At the mouth of an actuator's tube a plastic guide bush and the rod's O-ring have to be kept in place. That is this part's job.

z = 0 is the tube's end, z outward. The tube is 30 mm across. Its last 4 mm are turned down to 29.2, with a groove 28.3 across from z = −4 to −2.2. The bush's flange, 28.4 across with an R0.7 edge, covers z = 0 to 4. Its front has an open recess, 25.2 across and 2.6 deep, in which the 22 × 2 O-ring lies. The 22 mm rod slides through.

At the end of each outward stroke the bush pushes outward with up to 250 N. The part is in sight and gets wiped with disinfectant. It goes on last, by hand or with a light press, 100,000 times a year.

A cap that snaps on needs no screws or thread, and acetal is tough enough to stretch over the tube's edge. It is moulded with its parting at the mouth. The bead strips off the core, so no slides are needed.

The cap is 31.4 across and 9.5 long. It reaches from the tube's shoulder over the bush's flange, and its 1.5 mm front wall closes the O-ring's recess. The hole clears the rod by 0.2 mm all round, so only bush and seal touch it.

The bead is 28.5 across. It passes over the 28.4 flange and hooks 0.35 mm behind the tube's 29.2 rim. Under 250 N that hook sees 250 / (π × 28.9 × 0.35) = about 8 MPa.

An inner radius of 0.7 matches the flange's edge, and the outer edge is rounded to R2.5, which is easy to wipe.

The part in CadQuery (millimetres):

```python
"""End cap; here z = 0 is its mouth, on the tube's shoulder, 4 mm behind the tube's end."""

import cadquery as cq

CAP_D, CAP_L, CAP_WALL, CAP_R = 31.4, 9.5, 1.5, 2.5
SPIGOT_D = 29.2
SPIGOT_L = 4
CAP_BEAD_W = 1.8
CAP_INSIDE_R = 0.7
ROD_D = 22

r, inner, floor = CAP_D / 2, SPIGOT_D / 2 + 0.05, CAP_L - CAP_WALL
section = (
    cq.Sketch()
    .polygon([(inner, 0), (r, 0), (r - 0.1, CAP_L), (ROD_D / 2 + 0.2, CAP_L), (ROD_D / 2 + 0.25, floor), (inner - 0.4, floor),
              (inner - 0.3, SPIGOT_L + 0.8), (inner, SPIGOT_L + 0.1), (inner + 0.03, CAP_BEAD_W),
              (inner - 0.4, CAP_BEAD_W - 0.3), (inner - 0.4, 0.9), (inner, 0)])
    .vertices(cq.selectors.NearestToPointSelector((inner - 0.4, floor, 0)))
    .fillet(CAP_INSIDE_R)
    .reset()
    .vertices(cq.selectors.NearestToPointSelector((r - 0.1, CAP_L, 0)))
    .fillet(CAP_R)
    .reset()
)
cap = cq.Workplane("XZ").placeSketch(section).revolve(360, (0, 0, 0), (0, 1, 0))

result = cap
```
